In a servo gearbox, a small pinion on the motor drives this wheel, which turns the intermediate shaft. Take the face of the shaft's collar as zero and measure away from it.

- Pinion: 15 teeth, module 1, left-hand helix 14.67°, shift +0.3, reaching from -2 to 19 mm; its axis is 46 mm away. Ratio wanted: 4.9 to 5.
- Shaft seat: ground to 30.04 mm, from 0 to 15.5 mm, with an 8 x 7 x 14 key, 4 mm deep in the shaft, centred at 7.5 mm.
- Assembly: the shaft, chilled to -40 °C, drops through the wheel, which may be heated to 150 °C.
- Another gear starts at 29.5 mm; stay clear of it.
- 73 N m at peak, reversing; 760 rpm; oil splash.
- 5,000 pieces a year.

With 15 teeth on the pinion and 46 mm between axes, 74 teeth fit exactly: (15 + 74) / 2 / cos 14.67° = 46. The ratio is 4.93. A shift of -0.3 answers the pinion's +0.3 and keeps the distance.

The face is 18 mm wide and lies within the pinion's 21 mm, so small errors along the shaft cost no contact. The wheel is under 78 mm across, so a sawn slice of bar is turned to a plain disc, broached, hobbed and carburised. 16MnCr5 gives hard flanks on a tough body.

The bore is ground to 30 mm, 0.04 mm under the seat. That grip presses with roughly 115 MPa and holds about 250 N m at a friction of 0.12, well over the 73 N m; the key is a second lock. Hot wheel and cold shaft open 0.066 mm between them, which turns the grip into 0.025 mm of play.

The model, in CadQuery:

```python
"""First wheel, drawn about its own axis. The face of the shaft's collar lies at z = 99, and distances from it run toward -z."""

import math
import cadquery as cq

MID_X, MOTOR_X = -76, -122      # intermediate and motor axis
BACKLASH = 0.06                 # taken off each tooth
MODULE, TEETH, SHIFT = 1.0, 74, -0.3
HELIX_1 = math.degrees(math.acos(MODULE * (15 + TEETH) / 2 / (MID_X - MOTOR_X)))
START, END = 81, 99
LEAD_IN = 1
KEY_WIDTH, KEY_HUB_DEPTH = 8, 3.3
KEYWAY_R = 0.5                              # in the corners of keyways
MID_SEAT_D = 30

PITCH_R = MODULE * TEETH / 2 / math.cos(math.radians(HELIX_1))
TIP_D = 2 * (PITCH_R + MODULE * (1 + SHIFT))


def polar(radius, angle):
    return cq.Vector(radius * math.cos(math.radians(angle)), radius * math.sin(math.radians(angle)), 0)


def rise(length, angle):
    return length * math.tan(math.radians(angle))


def twist(z):
    """How far a tooth has wound round the axis at depth z."""
    return math.degrees(rise(z - START, HELIX_1) / PITCH_R)


def toothed_outline():
    """20 degree involute teeth; one points along +x."""
    tip = TIP_D / 2
    root = tip - 2.25 * MODULE
    pressure = math.atan(rise(1, 20) / math.cos(math.radians(HELIX_1)))
    base = PITCH_R * math.cos(pressure)

    def involute(angle):
        return math.tan(angle) - angle

    def half(at):
        return math.degrees((math.pi / 2 + 2 * rise(SHIFT, 20)) / TEETH - BACKLASH / 2 / PITCH_R
                            + involute(pressure) - involute(math.acos(min(base / at, 1))))

    radii = [root + (tip - root) * f for f in (0, 0.2, 0.45, 0.7, 1)]
    rising = [polar(at, -half(at)) for at in radii]
    falling = [polar(at, half(at)) for at in radii[::-1]]
    tooth = [
        cq.Edge.makeSpline(rising),
        cq.Edge.makeThreePointArc(rising[-1], cq.Vector(tip, 0, 0), falling[0]),
        cq.Edge.makeSpline(falling),
        cq.Edge.makeLine(falling[-1], polar(root, 360 / TEETH - half(root))),
    ]
    return cq.Wire.assembleEdges([
        edge.rotate(cq.Vector(0, 0, 0), cq.Vector(0, 0, 1), 360 * k / TEETH)
        for k in range(TEETH) for edge in tooth
    ])


def helical_teeth():
    outline = toothed_outline()
    depths = [START + (END - START) * k / 4 for k in range(5)]
    return cq.Solid.makeLoft([
        outline.moved(cq.Location(cq.Vector(0, 0, z), cq.Vector(0, 0, 1), twist(z))) for z in depths
    ])


# through bore, with a lead-in at both ends
bore = (
    cq.Workplane("XZ")
    .polyline([
        (0, START),
        (0, END),
        (MID_SEAT_D / 2 + LEAD_IN, END),
        (MID_SEAT_D / 2, END - LEAD_IN),
        (MID_SEAT_D / 2, START + LEAD_IN),
        (MID_SEAT_D / 2 + LEAD_IN, START),
    ])
    .close()
    .revolve(360, (0, 0, 0), (0, 1, 0))
)

# a broached keyway on the +x side of the bore
keyway = (
    cq.Workplane("XY", origin=(0, 0, START))
    .box(MID_SEAT_D / 2 + KEY_HUB_DEPTH, KEY_WIDTH, END - START, centered=(False, True, False))
    .edges("|Z")
    .fillet(KEYWAY_R)
)

result = cq.Workplane(obj=helical_teeth()).cut(bore).cut(keyway)
```
